Carries a shaking motion from a dry housing down to a bar over a hot water bath.

- Datum: underside of the housing's floor, on the arm's own centre line
- Above: a sliding block with two M4 tapped holes, 52 mm up and 22 mm apart along the stroke
- Below: a push bar with two M4 tapped holes, 13 and 31 mm down, in line vertically
- Between: the floor, 1.5 mm thick, with a slot 5 mm wide and 41.8 mm long. A loose 2 mm shutter lies on it, travels with the arm to close the slot, and must not lift
- Across the stroke: the block's face and the bar's face look toward each other, 3 mm apart, each 1 mm inside a long edge of the slot
- Stroke: 20.8 mm, centred on the slot
- Force along the stroke at the upper bar screw: 30 N, or 115 N at motor stall
- Steam up to 80 °C on the lower half
- Make 300 a year

Slot length less stroke leaves 21 mm for whatever passes through the floor. I make the leg 18 mm wide, which gives 1.5 mm at each end, and 3 mm thick in the 5 mm slot. It is laser-cut flat from 304, because the lower half lives in steam.

Above the floor the plate widens to 36 mm to take the two bolts. The step forms shoulders 3.8 mm above the datum. The shutter's top is at 3.5 mm, so the shoulders keep it down with 0.3 mm of play and don't press on it.

The force acts in the plane of the plate, where it is stiff. At the shoulders a stall gives 115 × 16.8 = 1,930 N mm on 3 × 18²/6 = 162 mm³, or 12 MPa. Outside corners have a 3 mm radius. All four holes are 4.5 mm, so the bar can be lined up before tightening. The upper two also let the arm tilt on its M4 bolts, by 0.5 / 22 × 15 = 0.34 mm at a shoulder, which is more than the shutter's play. So a 0.3 mm feeler goes under each shoulder while these bolts are tightened.

CAD program (CadQuery, mm):

```python
"""Drive arm, drawn lying flat: y points up from the underside of the housing's floor."""

import cadquery as cq

HEAVY = 1.5
PLATE = 3
CLEAR = 4.5
SHAFT_H = 52
ARM_W = 36
ARM_PITCH = 22
LEG_W = 18
BAR_H = -13
BAR_SCREWS = (0, -18)
SHUTTER_T = 2


shoulder, top = HEAVY + SHUTTER_T + 0.3, SHAFT_H + 8

# its leg passes through the shutter, which its shoulders keep down
leg = (
    cq.Workplane("XY", origin=(0, BAR_H + BAR_SCREWS[1] - 7, 0))
    .box(LEG_W, top, PLATE, centered=(True, False, False))
    .edges("|Z")
    .fillet(3)
)
arm = (
    cq.Workplane("XY", origin=(0, shoulder, 0))
    .box(ARM_W, top - shoulder, PLATE, centered=(True, False, False))
    .edges("|Z")
    .fillet(3)
    .union(leg)
    .faces(">Z")
    .workplane(origin=(0, 0, 0))
    .pushPoints([(-ARM_PITCH / 2, SHAFT_H), (ARM_PITCH / 2, SHAFT_H)] + [(0, BAR_H + z) for z in BAR_SCREWS])
    .hole(CLEAR)
)

result = arm
```
